Two wing skins, each only 0.75 mm thick, meet edge to edge along the leading edge. That leaves almost nothing to glue. Design the part that joins them from inside on the outer right wing.

Measured from the aircraft's centreline, it covers the stretch from 645 to 878 mm. There the leading edge is nearly straight. It runs back 160 mm and up 9 mm over that distance, so it is about 283 mm long. The wing's section shrinks from 34 to 28 mm thick, and its nose is only a few millimetres in radius. Another such part butts against the inner end, and a flat rib closes the outer one. The nearest wing ribs start about 12 mm behind the leading edge.

It must hold the nose's shape against air load and knocks. 120 are needed each year.

The joint needs glue area on both skins, so the strip is a channel that nests in the nose and laps each skin by 9 mm, measured fore and aft round the nose. The edge is swept, so square to it the lap is about 8.1 mm on average. Over 283 mm that gives about 23 cm² of glue on each side, where the bare edges offer 2.

Its outside follows the skins' inner faces with a 0.1 mm glue line, so it also lines the two edges up while they are joined. The nose tapers and twists a little along the way. A bent sheet would not follow that, so I print the strip in PA12. It lies flat in the printer, with the layers running along it for strength.

The wall is 1.1 mm, thicker than the skin, because this edge takes the knocks. The channel is open behind and ends ahead of the ribs, so they need no notches for it. A 0.1 mm gap at the outer end leaves room for glue against the closing rib.

The model, in FreeCAD:

```python
"""Right outer strip: the left one, mirrored.

The origin lies on the wing's leading edge at the strip's inner end, 645 from the aircraft's centreline.
x runs inboard along the edge, so the strip lies at negative x; y points aft, square to the edge, and z up.
"""

import math

import FreeCAD as App
import Part
from FreeCAD import Vector

SECTIONS = [
    (0, -11, 95, 858, 91, 124, -3, 0.68, 11, 195, 0),
    (20, -1, 95, 848, 91, 121, -3, 0.68, 11, 135, 0),
    (40, 31, 95, 821, 91, 113, -2, 0.68, 10, 25, 0),
    (60, 79, 95, 790, 91, 103, -1, 0.68, 7, 0, 0),
    (80, 124, 95, 756, 90, 90, 2, 0.68, 2, 0, 0),
    (105, 161, 95, 712, 90, 76, 4, 0.68, 0, 0, 0),
    (140, 190, 97, 671, 90, 63, 7, 0.68, 0, 0, 0),
    (185, 221, 99, 652, 90, 55, 9, 0.68, 0, 0, 0),
    (235, 255, 101, 649, 91, 49, 9, 0.68, 0, 0, 0),
    (280, 286, 103, 657, 93, 45, 8, 0.65, 0, 0, 0),
    (340, 327, 105, 681, 96, 42, 7, 0.58, 0, 0, 0),
    (400, 368, 107, 713, 99.5, 40, 6, 0.52, 0, 0, 0),
    (460, 409, 109, 746, 103, 38.5, 5.5, 0.5, 0, 0, 0),
    (640, 533, 115.5, 845, 113, 34, 5, 0.5, 0, 0, 0),
    (820, 657, 122, 944, 123, 29.5, 4.5, 0.5, 0, 0, 0),
    (880, 698, 124.5, 975, 126.5, 28, 4, 0.5, 0, 0, 0),
    (916, 719, 132.5, 985, 134.5, 26, 3.5, 0.5, 0, 0, 18),
    (948, 737, 152, 987, 153, 22, 3, 0.5, 0, 0, 40),
    (976, 774, 179, 989, 179, 17, 2, 0.5, 0, 0, 52),
    (993, 838, 201, 995, 200, 11, 1, 0.5, 0, 0, 58),
    (999, 893, 211, 1001, 210, 7, 0.5, 0.5, 0, 0, 60),
    (1001, 945, 215, 1003, 214, 3, 0, 0.5, 0, 0, 60),
]  # reflex and wash-out trim the wing with level elevons at 18 m/s
ROOT_X = 185
WINGLET_X = 880
TRAILING_EDGE = 1.7  # two skins thick
WING_WALL = 0.75
BOND = 0.1  # glue line between a skin and what it covers
WEB = 1.5
NOSE_LAP, NOSE_STRIP_T, NOSE_STRIP_JOINTS = 9, 1.1, (405, 645)  # the strip on which both skins are glued behind the leading edge
AFT = Vector(0, 1, 0)
ROWS = [(-r[0], *r[1:]) for r in SECTIONS[3:0:-1]] + SECTIONS
STATIONS = [r[0] for r in ROWS if r[0] <= WINGLET_X]
for inner, outer in zip(ROWS[len(STATIONS) - 1:], ROWS[len(STATIONS):]):
    STATIONS.append(STATIONS[-1] + math.hypot(outer[0] - inner[0], outer[2] - inner[2], (outer[1] - inner[1]) / 4))


def faired(station):
    """The section's sizes at a station, on a fair curve through the rows. Up to the winglet, the station is x."""
    def slope(i):
        a, b = max(i - 1, 0), min(i + 1, len(ROWS) - 1)
        if i in (a, b):
            return [(q - p) / (STATIONS[b] - STATIONS[a]) for p, q in zip(ROWS[a], ROWS[b])]
        h, g = STATIONS[i] - STATIONS[a], STATIONS[b] - STATIONS[i]
        return [((q - p) / h * g + (r - q) / g * h) / (h + g) * (p != q != r) for p, q, r in zip(ROWS[a], ROWS[i], ROWS[b])]

    k = min(sum(s <= abs(station) for s in STATIONS) - 1, len(ROWS) - 2)
    step = STATIONS[k + 1] - STATIONS[k]
    t = (abs(station) - STATIONS[k]) / step
    x, *rest = [(1 + 2 * t) * (1 - t) ** 2 * a + t * (1 - t) ** 2 * step * p + t * t * (3 - 2 * t) * b + t * t * (t - 1) * step * q
                for a, b, p, q in zip(ROWS[k], ROWS[k + 1], slope(k), slope(k + 1))]
    return (station if abs(station) <= WINGLET_X else x, *rest)


def half_thickness(t):
    """The NACA four-digit thickness form, for a thickness of 1."""
    return 5 * (0.2969 * t ** 0.5 - 0.126 * t - 0.3516 * t ** 2 + 0.2843 * t ** 3 - 0.1036 * t ** 4)


def aerofoil(row, turn):
    """A point of a section; turn runs from -pi (trailing edge, below) through 0 (leading edge) to pi."""
    x, y0, z0, y1, z1, thickness, camber, reflex, hump, tail, cant = row
    t = (1 - math.cos(turn)) / 2
    half = thickness * half_thickness(t) + TRAILING_EDGE / 2 * t + tail * t ** 20 * (1 - t) ** 0.5
    reflexed = camber * 11.5 * t * (1 - t) * (reflex - t)
    deck = hump * 46 * t ** 2 * (1 - t) ** 4 * (turn > 0)
    up = (z1 - z0) * t + reflexed + deck + math.copysign(half, turn)
    return Vector(x - up * math.sin(math.radians(cant)), y0 + (y1 - y0) * t, z0 + up * math.cos(math.radians(cant)))


def skin_point(x, turn, depth):
    """A point that lies depth under the surface, in the plane of its section."""
    spanwise = aerofoil(faired(x + 0.5), turn) - aerofoil(faired(x - 0.5), turn)
    normal = spanwise.cross(aerofoil(faired(x), turn + 0.002) - aerofoil(faired(x), turn - 0.002))
    normal.normalize()
    cant = math.radians(faired(x)[-1])
    outboard = Vector(math.cos(cant), 0, math.sin(cant))
    lean = normal.dot(outboard)
    return aerofoil(faired(x), turn) - (normal - outboard * lean) * (depth / (1 - lean ** 2))


def curve(points):
    spline = Part.BSplineCurve()
    spline.interpolate(Points=points, Parameters=[float(k) for k in range(len(points))])
    return spline


def room_end(x, depth, height, inside, outside):
    """The turn, between two others, at which the room inside a wall of that depth has that height."""
    for _ in range(14):
        turn = (inside + outside) / 2
        inside, outside = (turn, outside) if skin_point(x, turn, depth).z - skin_point(x, -turn, depth).z > height else (inside, turn)
    return turn


def inner_points(x, depth, height):
    """The room inside a wall of that depth, from the trailing edge below to the one above. It ends where it has that height."""
    last = room_end(x, depth, height, 2, math.pi - 0.12)
    return [skin_point(x, last * k / 18, depth) for k in range(-18, 19)]


WING_STATIONS = [ROOT_X, 190, 200, 215, 235, 255, 280, 310, 340, 370, *range(400, 801, 40), 830, 855, 872, WINGLET_X]


def skin_lining(x, side, wall):
    """The inside of the upper (1) or lower (-1) skin from its leading edge aft."""
    return inner_points(x, wall, 0.2)[18::side]


def along_nose(start, end):
    """Axes on the leading edge, their x from one station to another."""
    a, b = (aerofoil(faired(x), 0) for x in (start, end))
    x_dir = b - a
    z_dir = x_dir.cross(AFT)
    return App.Placement(a, App.Rotation(x_dir, z_dir.cross(x_dir), z_dir, "XZY"))


def nose_strip(span, stations, wall):
    """A channel that lies a glue line behind the seam of the leading edge, and laps both skins. It is about its own axes."""
    to_own_axes = along_nose(*span).inverse()

    def lap(x, side, depth):
        lining = curve(skin_lining(x, side, depth))
        return [to_own_axes.multVec(lining.value(lining.parameterAtDistance(NOSE_LAP * k / 4, 0))) for k in range(5)]

    sections, (start, end) = [], span
    for x in (start, *(x for x in stations if start + 5 < x < end - 5), end):
        (above, below), (over, beneath) = ([lap(x, side, wall + BOND + depth) for side in (1, -1)] for depth in (0, NOSE_STRIP_T))
        outline = [
            curve(above[::-1]),
            curve(below),
            Part.LineSegment(below[-1], beneath[-1]),
            curve(beneath[::-1]),
            curve(over),
            Part.LineSegment(over[-1], above[-1]),
        ]
        sections.append(Part.Wire([c.toShape() for c in outline]))
    return Part.makeLoft(sections, True, True)


OUTER_STRIP = (NOSE_STRIP_JOINTS[1], WINGLET_X - WEB - BOND)


def make_left_outer_strip():
    return nose_strip(OUTER_STRIP, sorted([*WING_STATIONS, 843, 863]), WING_WALL)


shape = make_left_outer_strip()

result = shape.mirror(Vector(0, 0, 0), Vector(1, 0, 0))
Part.show(result)
```
